So that the filler cap of a spraying drone can't be dropped into a field or blown into a rotor, this piece ties it to the tank's neck. Heights are from the foot of a ring on the neck and distances from the neck's axis: an M3 pin lies across at 65.25 mm out and 4.5 mm up, between ears 14.6 mm apart, and the cap, 118.5 mm across, has a 12 mm stud in its middle that starts at 41.7 mm and is 2.8 mm high under a wider rubber head. Unscrewing turns the cap nearly five times and lifts it 14 mm with the piece still attached, by hand, in sun, rain and farm chemicals; the maker needs 2,000 a year.

The cap turns while tied, so one end is an eye of 12.4 mm that spins on the 12 mm stud. It is 2.5 mm thick under a head 2.8 mm up, so it stays free to turn. The other end is a 3.4 mm hole in an 8 mm barrel on the pin.

Pin and stud are 76 mm apart with the cap shut and 84 mm with it unscrewed. The strap is about 134 mm long, so it stays slack until the cap is off.

I mould that slack in as a bow: 17 mm out from the pin, up past the cap's edge and 9 mm above the eye. A straight strap of that length would flap or catch under the cap.

TPE bends by hand and takes little set. The strap is 14 mm wide, which fits between the ears with 0.3 mm a side, and 2.5 mm thick. It is moulded on edge, so the bow lies in the parting plane and only the eye needs a slide.

The part in CadQuery (millimetres):

```python
"""Tether. A strap from the ring's pin, in a bow over the cap, to its stud; it stays slack until the cap is off."""

import cadquery as cq

M3_CLEAR = 3.4
TANK_SHOULDER = 450
NECK_H = 34
WELD_DROP = 2.5
NECK_FOOT = TANK_SHOULDER + WELD_DROP
NECK_TOP = NECK_FOOT + NECK_H
GASKET_T = 2
CAP_D = 118.5
CAP_H = 27
CAP_WALL = 3
VENT_H = 3
TETHER_W, TETHER_T, TETHER_RING = 14, 2.5, 9
TETHER_BOW = (17, 9)
TETHER_EYE = 22
STUD_D = 12
BEAD_Z = TETHER_RING + 0.3

CAP_Z = NECK_TOP + GASKET_T + CAP_WALL - CAP_H
RING_Z = NECK_FOOT + BEAD_Z - TETHER_RING
TETHER_PIN = (-CAP_D / 2 - 6, TETHER_RING / 2)  # y and z from the foot of the ring
TETHER_Z = CAP_Z + CAP_H + VENT_H - RING_Z


def tether_eye():
    return cq.Workplane("XY", origin=(0, 0, TETHER_Z)).circle((STUD_D + 0.4) / 2).extrude(TETHER_T)


(y, z), (out, up), level = TETHER_PIN, TETHER_BOW, TETHER_Z + TETHER_T / 2
bow = cq.Wire.makePolygon(
    [
        cq.Vector(0, y, z),
        cq.Vector(0, y - out, z + 8),
        cq.Vector(0, y - out, level + up),
        cq.Vector(0, -42, level + up),
        cq.Vector(0, -20, level),
        cq.Vector(0, 0, level),
    ]
).fillet(14)
outline = bow.offset2D(TETHER_T / 2)[0]

pin = cq.Workplane("YZ", origin=(0, y, z))
strap = (
    cq.Workplane("YZ")
    .add(outline)
    .toPending()
    .extrude(TETHER_W / 2, both=True)
    .union(pin.circle(8 / 2).extrude(TETHER_W / 2, both=True))
    .union(cq.Workplane("XY", origin=(0, 0, TETHER_Z)).circle(TETHER_EYE / 2).extrude(TETHER_T))
    .cut(pin.circle(M3_CLEAR / 2).extrude(TETHER_W / 2, both=True))
    .cut(tether_eye())
)

result = strap
```
